This nut drives the sliding jaw of a saw's vise. Turning the screw to clamp must push the jaw with up to 3 kN. Turning it back about half a turn must free the jaw, so that it can be pushed along by hand.

Measure from the screw's axis:
- Screw: 20 x 4 left-hand buttress, flanks 3° (loaded) and 30°.
- A 5 mm pin runs parallel to the screw, 16.5 mm above it. The nut hangs on it.
- The jaw's carrier has a room 36 mm long, and its end faces take the thrust. The room reaches 23 mm above the axis, and is open at both sides and below.

The screw is steel and lightly oiled; chips and coolant get in. We need 400 a year.

The nut has to grip and let go, so it swings on its pin. One side of the bore keeps its thread. The other is milled away by a plain 20.5 mm bore set 2.6 mm aside. A swing of about 9° moves the screw from one to the other.

Something must start that swing. An M6 thread from below takes a spring plunger that rubs on the screw, so the screw's own turning drags the nut in or out. The loaded flank leans only 3°, so thrust hardly pushes the nut open.

Bronze runs well on a steel screw. Nine half threads give roughly 360 mm² of flank, so 3 kN presses with about 8 N/mm². The body is 35.9 mm long, which leaves 0.1 mm in the carrier. The pin hole is 5.2 mm, and the top narrows and is rounded to swing under the roof. The full thread is tapped first, while the bore is still round, and half of it is milled away afterwards.

The model, in FreeCAD:

```python
"""Vise nut."""

import FreeCAD as App
import Part
from FreeCAD import Vector

X = Vector(1, 0, 0)
Z = Vector(0, 0, 1)
NUT_X, NUT_PIN_Z, NUT_RELEASE = (-48, -12), 16.5, 2.6  # the nut swings aside on its pin to let the jaw slide
SCREW_D = 20
NUT_DRAG = Vector(sum(NUT_X) / 2, 0, -SCREW_D / 2)

span = (NUT_X[0] + 0.05, NUT_X[1] - 0.05)
length = span[1] - span[0]

# corners (y, z, radius)
corners = [(-16, -19, 6), (18, -19, 6), (18, 8, 6), (4, NUT_PIN_Z + 5.5, 5), (-4, NUT_PIN_Z + 5.5, 5), (-16, 8, 6)]
profile = Part.makePolygon([Vector(span[0], y, z) for y, z, r in corners + corners[:1]])
nut = Part.Face(profile).extrude(X * length)
for radius in (6, 5):
    middles = [Vector(sum(span) / 2, y, z) for y, z, r in corners if r == radius]
    edges = [e for e in nut.Edges if any(e.CenterOfMass.distanceToPoint(m) < 0.001 for m in middles)]
    nut = nut.makeFillet(radius, edges)

for d, y, z in ((SCREW_D, 0, 0), (SCREW_D + 0.5, NUT_RELEASE, 0), (5.2, 0, NUT_PIN_Z)):  # thread, the plain half beside it, and the pin
    nut = nut.cut(Part.makeCylinder(d / 2, length, Vector(span[0], y, z), X))
nut = nut.cut(Part.makeCylinder(6 / 2, 12, NUT_DRAG + Z * 2, -Z))

result = nut
Part.show(result)
```
